Where two roller beds come level, this part on one bed moves a 25 mm pin on the other, and so tips an 8 kg pallet stop out of the way. One shape must do both jobs below.

Datum: the vertical line through the resting pin, at the height of the stop's pivot.
- Lifting: the pin rests 250 mm down and must end 147.5 mm down.
- Pressing: it rests 85 mm down and must end 192.5 mm down.

As it swings, the pin also moves sideways, always to the same side: 68 mm at most when level, and 147 mm at full swing if the lift overruns. The part mounts on a bar 60 mm high, centred on the datum height. The bars of the two beds are 36 mm apart, and the pin stands 25 mm out of its own. Contact comes at every arrival, up to 60 an hour. Allow 500 N. 80 a year.

Both jobs fit one L. Its toe has a top face 160 mm down, which lifts a pin to 147.5 mm, and a bottom face 180 mm down, which presses one to 192.5 mm. The toe is therefore 20 mm high.

It reaches 155 mm sideways. Less the 8 mm corner radius, that is 147 mm of flat, enough for the pin at full swing. The leg starts 30 mm to the other side, clear of the resting pin.

I make it 25 mm thick. In the 36 mm gap it then overlaps the pin by 14 mm and stays 11 mm off the opposite bar. With 500 N at its tip the toe bends by 500 x 185 = 92 N m, or 55 MPa.

The pin slides on it at every arrival, so I choose 450 HB wear steel, laser cut. It must be preheated before it is welded to the bar.

CAD program (build123d, mm):

```python
"""Trip tab."""

from build123d import *

TRIP_TAB_T = 25
TRIP_TOE = 155
TRIP_FACES = {-1: -160, 1: -180}


def outline(*corners):
    """A polygon that faces up, whichever way round its corners are listed."""
    area = sum(a[0] * b[1] - a[1] * b[0] for a, b in zip(corners, corners[1:] + corners[:1]))
    with BuildSketch() as shape:
        Polygon(*(corners if area > 0 else corners[::-1]), align=None)
    return shape.sketch


top, bottom = TRIP_FACES[-1], TRIP_FACES[1]
with BuildPart() as tab:
    with BuildSketch():
        add(outline((-80, 20), (-80, bottom), (TRIP_TOE, bottom), (TRIP_TOE, top), (-30, top), (-30, 20)))
        fillet(vertices(), 8)
    extrude(amount=TRIP_TAB_T)

result = tab.part
```
